A motor's front bearing sits in a hub and must not move along the shaft. This part holds it there and centres the holding brake, which is screwed on top.

- Hub: 80 mm bore; the bearing's outer ring lies 2 mm below the hub face. The ring's face runs from 70 to 80 mm diameter, and its width may be up to 0.12 mm under size.
- Threads in the hub: four M5 on a 98 mm circle, shared with the brake.
- Brake: 112 mm flange, seated 4.5 mm above the hub face apart from a thin shim; its 67.8 mm spigot reaches 3 mm down.
- Brake torque: 14 Nm.
- About 100 °C, dry. 2,000 a year.

The plate has to press on the bearing, never on the hub. Its spigot is therefore 2.25 mm long against a 2 mm recess, which leaves the flange 0.25 mm off the hub. With the narrowest bearing, 0.13 mm still remains for errors in the depth of the hub's bore and the length of the spigot. Each must be held to ±0.05 mm; then at least 0.03 mm is left, and the grip is certain.

All working faces are round and concentric, so it is turned from 11SMnPb30, drilled and blackened against rust. The 79.9 mm spigot locates in the hub's bore. The 68 mm bore takes the brake's spigot, so the brake is centred from the bearing's own seat.

The flange is 112 mm across, like the brake's, and 4.25 mm thick. Four 5.5 mm holes pass the shared screws. The brake's torque passes into the hub through the bearing's outer ring, the only face that the plate presses on, at a radius of about 37 mm: 14 / 0.037 = 378 N. Four M5 screws at 5 kN each give 0.1 × 20,000 = 2,000 N of friction there, which carries it.

The model, in build123d:

```python
"""Clamp plate.

z = 0 is the spigot's face on the bearing, 2 mm below the hub face; z points toward the brake.
FRONT_HUB_END, FRONT_BEARING_AT and CLAMP_END count from the motor's mounting face.
"""

from build123d import *

CLEARANCE = {2.5: 2.9, 3: 3.4, 4: 4.5, 5: 5.5, 6: 6.6}
CLAMP_PCD = 98
FRONT_HUB_END = 33
FRONT_BEARING, FRONT_BEARING_AT = (40, 80, 18), 13  # 6208, the fixed bearing
CLAMP_D, CLAMP_BORE, CLAMP_END = 112, 68, 37.5
CLAMP_GAP = 0.25  # the plate stands off the hub, so that it grips even the narrowest bearing


def section(points):
    """Half section of a round piece from (radius, z) corners."""
    with BuildSketch(Plane.XZ) as sketch:
        Polygon(*points, align=None)
    return sketch.sketch


FRONT_SHOULDER = FRONT_BEARING_AT + FRONT_BEARING[2]
CLAMP_SPIGOT_L = FRONT_HUB_END - FRONT_SHOULDER + CLAMP_GAP
CLAMP_L = CLAMP_END - FRONT_SHOULDER
CLAMP_OUTSIDE = [(FRONT_BEARING[1] / 2 - 0.35, 0), (FRONT_BEARING[1] / 2 - 0.05, 0.3), (FRONT_BEARING[1] / 2 - 0.05, CLAMP_SPIGOT_L),
                 (CLAMP_D / 2 - 0.3, CLAMP_SPIGOT_L), (CLAMP_D / 2, CLAMP_SPIGOT_L + 0.3), (CLAMP_D / 2, CLAMP_L)]
CLAMP_INSIDE = [(CLAMP_BORE / 2 + 0.3, 0), (CLAMP_BORE / 2, 0.3), (CLAMP_BORE / 2, CLAMP_L)]

with BuildPart() as plate:
    revolve(section(CLAMP_OUTSIDE + CLAMP_INSIDE[::-1]), Axis.Z)
    with Locations((0, 0, CLAMP_L)):
        with PolarLocations(CLAMP_PCD / 2, 4):
            Hole(CLEARANCE[5] / 2, CLAMP_L)

result = plate.part
```
